At the tip of a gramophone's hollow tonearm, the soundbox hangs on a bent tube. This piece joins tube and arm, lets the soundbox rise and fall, and passes the sound.

Distances are along the arm's cross socket, from its closed-off end.

- Socket: 18 mm bore, 21 mm outside, 23 mm long, open at both ends. The arm's 13 mm passage enters its side at 11 mm.
- Tube: 15.875 mm outside, on the same axis, arriving at the far end; it must stay fixed to this piece.
- A cap 21 mm across, with a 3.2 mm hole for an M3 screw, keeps the piece in the socket.
- A 2 × 6 mm dowel stands out sideways 1.5 mm in, 70 degrees round from the arm's passage, to 11 mm from the axis. It turns in a notch in the socket's wall, cut 2.8 mm deep from the closed-off end, and stops the fall against the notch's end with about 10 N.
- Turns through 146 degrees, with grease as the only seal.
- Air passage at least 12 mm in the playing position.
- 300 a year; the ends are seen.

It is a hollow plug, turned and bored from free-cutting brass and nickel plated outside its bearing surface.

The plug is 17.95 mm across, so 0.05 mm of play holds the grease that seals it. A collar 21 mm across and 3 mm thick stops it at the tube's end. At the other end it stands 0.3 mm proud of the socket, so the cap can be screwed tight and the plug still turns.

The bore is 14 mm, leaving a 2 mm wall. A 13 mm window in the side faces the arm's passage when the needle is down. Folded back, the window turns away, but then nothing plays.

The tube enters a socket 16 mm across and 7 mm deep; the gap of about 0.06 mm a side suits soft solder.

The closed end is 4 mm thick, enough for the M3 thread and the dowel's cross hole. That hole is reamed to 1.98 mm, because only the fit holds the dowel.

The model, in CadQuery:

```python
"""Swivel. Turns in the arm's tee; its window opens into the arm.

z = 0 is the middle of the arm's passage; the tee's closed-off end, from which the brief measures, is at z = -11.
"""

from math import radians, tan
import cadquery as cq

RUN = 0.05  # running play, taken off the shaft; bores, journals and threads are masked from paint and nickel

POINT = tan(radians(31))  # a drill's point, for each mm of radius
TEE_D, TEE_BORE, TEE_ENDS = 21, 18, (-11, 12)
SWIVEL_COLLAR = 3
SWIVEL_END = 4
SWIVEL_SOCKET = 7
PASSAGE = 14
WINDOW_D = 13
DOWEL_D = 2
DOWEL_L = 6
DROP_PIN_Z = -9.5
DROP_PIN_ANGLE = 70
DOWEL_HOLE = DOWEL_D - 0.02  # reamed under size: only the fit holds the dowel

SWIVEL_Z, SWIVEL_TOP, TUBE_SOCKET_D = TEE_ENDS[0] - 0.3, TEE_ENDS[1] + SWIVEL_COLLAR, 16
edge = 0.3

# shaft and collar, chamfered at both ends
body = (
    cq.Workplane("XY", origin=(0, 0, SWIVEL_Z))
    .circle((TEE_BORE - RUN) / 2)
    .extrude(TEE_ENDS[1] - SWIVEL_Z)
    .faces(">Z").workplane()
    .circle(TEE_D / 2)
    .extrude(SWIVEL_COLLAR)
    .faces("<Z or >Z").edges()
    .chamfer(edge)
)

# tube socket, passage and the M3 hole through the end
body = (
    body.faces(">Z").workplane().hole(TUBE_SOCKET_D, SWIVEL_SOCKET)
    .faces(">Z").workplane().hole(PASSAGE, SWIVEL_TOP - SWIVEL_Z - SWIVEL_END)
    .faces(">Z").workplane().hole(3)
)

# window, on the +x side only
window = cq.Workplane("YZ").circle(WINDOW_D / 2).extrude(TEE_BORE / 2)

# drop pin hole, reamed towards the axis, with a drill's point
r = DOWEL_HOLE / 2
bottom = TEE_BORE / 2 - (DOWEL_L - 1)
drop_pin_hole = (
    cq.Workplane("XZ", origin=(0, 0, DROP_PIN_Z))
    .polyline([(TEE_BORE / 2, 0), (TEE_BORE / 2, r), (bottom, r), (bottom - POINT * r, 0)])
    .close()
    .revolve(360, (0, 0), (1, 0))
    .rotate((0, 0, 0), (0, 0, 1), DROP_PIN_ANGLE)
)

result = body.cut(window).cut(drop_pin_hole)
```
